At one end of a robot cleaner's brush roller, this piece takes the drive from a pulley. Distances run outward from the roller's end face, in mm.
- Roller: solid ABS, 16 across. Its end has a central hole 4.8 across and two holes 2.5 across, opposite each other at radius 4.8; all are 4.5 deep.
- Pulley: a square socket 5.85 wide, from 2.1 to 8.2.
- Housing: an opening 15.6 wide round the joint.
- Torque: 0.035 N m running, 0.16 N m in a jam, at 1,275 rpm.
- To clean the roller, the owner lowers its far end by 10° and draws it out of the socket.
- Hair and dust all round. 60,000 a year.

ABS bonds firmly to the ABS roller, and a simple mould forms the whole plug. A spigot 4 mm long centres it, and two 2.4 mm pegs carry the torque, so the glue needn't. In a jam each peg takes 0.16 / (2 × 0.0048) = 17 N, or 3.7 MPa in shear.

The square is 5.4 mm wide, 0.45 mm less than the socket, and ends 0.4 mm short of its floor. From 4.4 mm outward it narrows to 4 mm at the tip. Each side then leans by nearly 12°, more than the 10° of tilt, so the tip clears. The full-width part behind it only just does: tilted by 10° while still home, it spans about 5.84 mm of the socket's 5.85 mm. The roller may therefore rub or bind there until it is drawn a little out of the socket as it is lowered; each millimetre gives 0.18 mm more room. To swing out without that, the square must be made 0.1 mm narrower all along, which leaves about 0.11 mm.

A flange 13.4 mm across and 1 mm thick covers the holes and leaves 1.1 mm to the pulley. A bore up the middle keeps the walls thin enough to mould without sinks.

The model, in CadQuery:

```python
"""Drive plug."""

import math
import cadquery as cq

DRAFT = 0.6
TAPER = 1
DRIVE_SQUARE = 5.4


def polar(centre, r, angle):
    return centre[0] + r * math.cos(math.radians(angle)), centre[1] + r * math.sin(math.radians(angle))


PLUG_D = 4.8
PLUG_L = 4
PLUG_FLANGE_D = 13.4
DRIVE_SQUARE_L = 7.8
PLUG_PEGS = [polar((0, 0), 4.8, a) for a in (10, 190)]
PLUG_PEG_D = 2.5

# its square is tapered at the tip, so that the roller swings down out of the pulley's socket
sections = [(1, DRIVE_SQUARE + 0.08), (4.4, DRIVE_SQUARE), (DRIVE_SQUARE_L, DRIVE_SQUARE - 1.4)]
square = (
    cq.Workplane("XY")
    .placeSketch(
        *(
            cq.Sketch().rect(side, side).vertices().fillet(0.8).moved(cq.Location((0, 0, z)))
            for z, side in sections
        )
    )
    .loft(ruled=True)
)

spigot = cq.Workplane("XY").circle((PLUG_D - 0.06) / 2).extrude(-PLUG_L, taper=DRAFT)
pegs = cq.Workplane("XY").pushPoints(PLUG_PEGS).circle((PLUG_PEG_D - 0.1) / 2).extrude(-PLUG_L, taper=TAPER)
bore = (
    cq.Workplane("XY", origin=(0, 0, -PLUG_L - 1))
    .circle(2.4 / 2)
    .extrude(PLUG_L + 1 + DRIVE_SQUARE_L - 1.4, taper=1)
)

plug = (
    cq.Workplane("XY")
    .circle(PLUG_FLANGE_D / 2)
    .extrude(1)
    .union(spigot)
    .union(pegs)
    .union(square)
    .cut(bore)
)

result = plug
```
